- Carries a rover's tool actuator on the output flange of its wrist joint.
- Datum: where the pitch axis crosses the tool axis.
- Pitch flange: 38 across, its face 23 out along the pitch axis, four M4 threads on a 28 circle at 45°.
- Tool actuator: 52 across, its back 39 along the tool axis, four M3 threads on a 30 circle at 45°.
- It swings ±90° round a fixed wrist housing 56 across, centred on the pitch axis; the housing ends in a square rim 21 out along that axis.
- An M6 probe stud stands outward beside the pitch flange, 19 along the tool axis.
- Load: 5 kg held 195 from the pitch axis, in any direction.
- Outdoors. Quantity: one a year.

Two faces at a right angle, one for each drive, make this an angle bracket: 6 mm 5052 sheet, 44 mm wide, laser-cut, folded once and drilled in a jig. Drilling after the fold keeps both hole circles true to each other.

The worst load pulls along the pitch axis and bends the sheet flat. At the nearer pair of flange screws this is 49 N × 0.185 m = 9.1 N m on 35 mm of remaining width, or 43 MPa, under a quarter of yield.

The tool face's inner side runs 33 mm from the pitch axis. That is 5 mm clear of the housing and still over 3 mm clear with the M3 button heads. The inside bend radius is 9 mm, so the bend starts just beyond those heads. The bend itself is the tightest place: it passes the rim of the housing's end by only 0.9 mm. A wider fold comes closer still and soon runs in under the button heads, which reach 13.5 mm out along the pitch axis. So the inside radius may come out at 9.5 mm at most, which leaves 0.75 mm at the rim. The probe's M6 thread is cut straight into the sheet.

CAD program (CadQuery, mm):

```python
"""Wrist bracket."""

import cadquery as cq

CLEAR = {2: 2.4, 2.5: 2.9, 3: 3.4, 4: 4.5, 5: 5.5, 6: 6.6}  # ISO 273
WRIST_WALL_X = (9, 16)
AXLE_FLANGE = (38, 6)
AXLE_CIRCLE = 28
TOOL_DRIVE = (52, 54, 38, 30, 31.5)  # strain wave size 11: case diameter, length, flange, screw circles of case and flange
WRIST_BRACKET_T = 6
WRIST_BRACKET_W = 44
WRIST_BRACKET_Z = 33
WRIST_BEND_R = 9
PROBE_Z = 19
PROBE_THREAD = 6

BRACKET_FACE = WRIST_WALL_X[1] + 1 + AXLE_FLANGE[1]
WRIST_OUT = BRACKET_FACE + WRIST_BRACKET_T
WRIST_TOP = WRIST_BRACKET_Z + WRIST_BRACKET_T
BEND_X = BRACKET_FACE - WRIST_BEND_R
BEND_Z = WRIST_BRACKET_Z - WRIST_BEND_R


def make_wrist_bracket():
    bracket = (
        cq.Workplane("XZ")
        .moveTo(WRIST_OUT, -20)
        .lineTo(WRIST_OUT, BEND_Z)
        .tangentArcPoint((BEND_X, WRIST_TOP), relative=False)
        .lineTo(-20, WRIST_TOP)
        .lineTo(-20, WRIST_BRACKET_Z)
        .lineTo(BEND_X, WRIST_BRACKET_Z)
        .tangentArcPoint((BRACKET_FACE, BEND_Z), relative=False)
        .lineTo(BRACKET_FACE, -20)
        .close()
        .extrude(WRIST_BRACKET_W / 2, both=True)
    )
    outside = cq.Workplane("YZ", origin=(WRIST_OUT, 0, 0))
    top = cq.Workplane("XY", origin=(0, 0, WRIST_TOP))
    # pitch axle screws
    bracket = bracket.copyWorkplane(outside).polarArray(AXLE_CIRCLE / 2, 45, 360, 4).hole(CLEAR[4])
    # tool drive screws
    bracket = bracket.copyWorkplane(top).polarArray(TOOL_DRIVE[3] / 2, 45, 360, 4).hole(CLEAR[3])
    # probe thread
    return bracket.copyWorkplane(outside).pushPoints([(0, PROBE_Z)]).hole(PROBE_THREAD)


result = make_wrist_bracket()
```
